Yearly need: 300, two for each welding gun. A copper arm at 12 V is located between two steel plates by hardened dowels, 12.01 mm across. This part keeps each dowel from touching the copper while it passes the load on.

Along the dowel, from the lower plate's inner face: an insulating sheet from 0 to 1.5 mm with a 15.25 mm hole, the arm from 1.5 to 46.5 mm with a 15 mm hole, a second sheet to 48 mm, then the upper plate. The plates must clamp the sheets and the arm, not this part. The more heavily loaded dowel pushes sideways with 12.6 kN at each weld. The joint sets how the electrodes line up, so it may have only a few hundredths of play. It goes in by hand.

The space between dowel and copper is only 1.5 mm, and all the load crosses it. One long sleeve uses the arm's full width: 12,600 N / (12 × 45 mm) = 23 MPa. I turn it from phenolic laminate, which is stiff in compression and insulates; a softer plastic would let the arm shift.

The outside is 14.97 mm for the 15 mm hole. The bore is reamed to 12.03 mm, 0.02 mm over the dowel, so it slides on yet hardly adds to the play.

It is 47.6 mm long. That takes it through the first sheet and the arm and 1.1 mm into the second sheet, so no bare copper faces the dowel, and leaves 0.4 mm for the plates to close on the arm. Chamfers of 0.3 mm on the outer edges help it into the hole.

The model, in build123d:

```python
"""Dowel bush."""

from build123d import *

EDGE, BUSH_EDGE = 0.5, 0.3  # lead-in chamfers
GAP = 48
DOWEL_D = 12
DOWEL_FIT = 0.03
BOLT_BUSH_L = GAP - 0.4
DOWEL_BUSH_D = 15


def shaft(d, z0, z1, first=EDGE, last=EDGE):
    """(diameter, z) points of a round with chamfered ends; negative chamfers flare a bore."""
    start = [(d - 2 * first, z0), (d, z0 + abs(first))] if first else [(d, z0)]
    return start + ([(d, z1 - abs(last)), (d - 2 * last, z1)] if last else [(d, z1)])


def half_section(outside, inside=None):
    """The face that is revolved about z, from (diameter, z) points in rising z."""
    inside = inside or [(0, outside[0][1]), (0, outside[-1][1])]
    return Face(Wire.make_polygon([(d / 2, 0, z) for d, z in outside + inside[::-1]]))


def dowel_hole(sliding):
    return DOWEL_D + (DOWEL_FIT if sliding else -DOWEL_FIT)


bore = dowel_hole(True)
d = DOWEL_BUSH_D - DOWEL_FIT
length = BOLT_BUSH_L
edge = BUSH_EDGE
mouth = 0

with BuildPart() as bush:
    revolve(half_section(shaft(d, 0, length, edge, edge), shaft(bore, 0, length, -mouth, -mouth)), Axis.Z)

result = bush.part
```
